Design the small gear that turns a mixer's drum, at 94 rpm, through a ring gear four times slower.

The ring gear is a straight bevel with cast teeth: 56 teeth, module 6 at the heel, 20° pressure angle, addendum 0.9 and dedendum 1.15 modules, profile shift −0.2, face 30 mm along its axis, teeth thinned by 1.5 mm. The shafts meet at 28°.

Your datum is the front face of a spacer on the pinion shaft. Both heels lie level with it, and the common apex is 437 mm ahead on the shaft's axis. The shaft is 20 mm in diameter for 31 mm past the datum, with a 6 × 6 × 25 key centred at 16 mm. An M10 nut and a 30 mm washer follow, and must clamp the gear.

The motor's full load brings 111 N m, and a drum that stalls it can bring about twice that, 222 N m. Grout and dust reach the teeth. Mounting height is adjusted on assembly. Annual quantity 1,500.

A 4:1 ratio against 56 teeth means 14. So few teeth have weak roots, so the profile is shifted by +0.2, matching the ring's −0.2, and the roots are flared. The pitch cone is 5.5° and the gear is about 97 mm across at the heel.

In a stall the tooth force is 222 / 0.0405 = 5,480 N at mid-face. With a form factor of about 0.35, bending is 5,480 / (30 × 5.8 × 0.35) = 90 MPa. Grey iron of 250 MPa tensile strength carries that 2.8 times over, and sand-cast teeth are accurate enough at 94 rpm. The flanks taper slightly toward the front so that the pattern draws, and each tooth is thinned by 0.45 mm for backlash. Tip clearance is 1.5 mm.

The face is 32 mm. That is within 0.5 mm of the ring's slanting teeth, 30 / cos 22.5° = 32.5 mm, and stands 1 mm past the shaft's seat, so the washer clamps the gear. Only the end faces, the 20 mm bore and the 6 mm keyway are machined.

The model, in FreeCAD:

```python
"""Pinion."""

import math
import FreeCAD as App
import Part
from FreeCAD import Vector


def sin(a): return math.sin(math.radians(a))


def cos(a): return math.cos(math.radians(a))


def tan(a): return math.tan(math.radians(a))


TILT = 28
B6204 = (20, 47, 14)
MODULE, RING_TEETH, PRESSURE, SHIFT, ADDENDUM, DEDENDUM = 6, 56, 20, 0.2, 0.9, 1.15
PINION_BACKLASH = 0.45
PINION_TEETH, PINION_FACE, ROOT_FLARE, FLANK_DRAFT = 14, 32, 0.7, 0.75  # its flanks draw from the sand
PINION_CONE = math.degrees(math.atan(sin(TILT) / (RING_TEETH / PINION_TEETH + cos(TILT))))
KEY = 6
KEY_RISE = 2.8


def bevel_teeth(teeth, cone, shift, backlash, face, flare=0, thinning=0):
    """A straight bevel gear from its heel at z = 0 toward its apex, a tooth at +x; each flank is an arc on the involute."""
    pitch = MODULE * teeth / 2
    virtual, apex = pitch / cos(cone), pitch / tan(cone)
    base = virtual * cos(PRESSURE)

    def involute(r):
        a = math.acos(min(1, base / r))
        return math.tan(a) - a

    def flank(rise, more):
        half = (MODULE * (math.pi / 2 + 2 * shift * tan(PRESSURE)) - backlash + 2 * more) / (2 * virtual) + involute(virtual) - involute(virtual + rise)
        return apex * tan(cone + math.degrees(math.atan(rise * sin(cone) / pitch))), math.degrees(half / cos(cone))

    def section(z):
        thin = z * tan(thinning)
        root = flank(MODULE * (shift - DEDENDUM), flare - thin)
        middle = flank(MODULE * shift, -thin / 2)
        tip = flank(MODULE * (shift + ADDENDUM), 0)

        def at(p, side, n):
            r, a = p[0] * (1 - z / apex), 360 / teeth * n + side * p[1]
            return Vector(r * cos(a), r * sin(a), z)

        outline = []
        for n in range(teeth):
            outline += [
                Part.Arc(at(root, -1, n), at(middle, -1, n), at(tip, -1, n)).toShape(),
                Part.LineSegment(at(tip, -1, n), at(tip, 1, n)).toShape(),
                Part.Arc(at(tip, 1, n), at(middle, 1, n), at(root, 1, n)).toShape(),
                Part.Arc(at(root, 1, n), at(root, 0, n + 0.5), at(root, -1, n + 1)).toShape(),
            ]
        return Part.Wire(outline)

    return Part.makeLoft([section(0), section(face)], True, True)


def keyed_bore(d, length, width=KEY):
    bore = Part.makeCylinder(d / 2, length)
    return bore.fuse(Part.makeBox(d / 2 + KEY_RISE, width, length, Vector(0, -width / 2, 0)))


pinion = bevel_teeth(
    PINION_TEETH, PINION_CONE, SHIFT, PINION_BACKLASH, PINION_FACE, ROOT_FLARE, FLANK_DRAFT
).cut(keyed_bore(B6204[0], PINION_FACE))

result = pinion
Part.show(result)
```
